A cabinet door resting on a sliding bar is raised and lowered by this piece, which turns but must not move along its axis by more than 0.4 mm. It passes through an 8.2 mm hole in a plate 8 mm thick; below the plate's top face, the bar's M8 x 1.25 nut, 16 mm long, has its lower end between 45 and 90 mm down, and a fixed floor lies at 90 mm. Part of the bar passes 6.6 mm from the axis right up to the plate. Door and guide friction pull down with about 175 N, a sticking bar may have to be pushed down, and a plastic finger knob on top gives up to 1 N m. Dusty, damp sites; 10,000 a year.

The pull is downward, so the screw hangs by a 10 mm collar on the plate. Over the 8.2 mm hole that leaves 25.7 mm² of bearing, or about 7 MPa at 175 N.

To push a sticking bar down it must also be held from below. A standard E-clip does this, 12.3 mm across once fitted, so it turns 0.45 mm clear of the passing bar. Its groove, 6 mm across and 0.75 mm wide, begins 8.3 mm under the collar, which with a 0.7 mm clip leaves 0.35 mm of play. The shank is plain for 10.25 mm, so no thread runs in the hole.

The screw is 88 mm long under the collar. The tip ends 2 mm above the floor and still has about 13 mm of thread in the nut at its lowest. A chamfered tip helps it start.

C10C steel is cold headed and thread rolled, which suits the volume, and then zinc plated. A hexagon 13 mm across flats above the collar drives from the knob.

CAD program (FreeCAD, mm):

```python
"""Lift screw."""

import math

import FreeCAD as App
import Part
from FreeCAD import Vector

screw_d = 8
point = 0.9
body_height = 85
plate_thick = 8
collar_d = 10
head_af, head_height, head_z = 13, 4, 6.2  # hexagon buried in the knob
lift_length = 88
end_play = 0.3
clip_bore = 6
clip_groove = 0.75
plate_top = body_height + plate_thick
groove_z = body_height - end_play - clip_groove - plate_top  # on the lift screw


def screw_head():
    """Collar and hexagon."""
    collar = Part.makeCylinder(collar_d / 2, head_z)
    r = head_af / 2 / math.cos(math.radians(30))
    corners = [
        Vector(r * math.cos(math.radians(a)), r * math.sin(math.radians(a)), head_z)
        for a in range(0, 360, 60)
    ]
    outline = Part.makePolygon(corners + corners[:1])
    hexagon = Part.Face(outline).extrude(Vector(0, 0, head_height))
    return collar.fuse(hexagon)


groove = Part.makeCylinder(screw_d, clip_groove, Vector(0, 0, groove_z)).cut(
    Part.makeCylinder(clip_bore / 2, clip_groove, Vector(0, 0, groove_z))
)

shank = Part.makeCylinder(
    screw_d / 2, lift_length - point, Vector(0, 0, point - lift_length)
)
tip = Part.makeCone(
    screw_d / 2 - point, screw_d / 2, point, Vector(0, 0, -lift_length)
)
screw = shank.multiFuse([tip, screw_head()]).cut(groove).removeSplitter()

result = screw
Part.show(result)
```
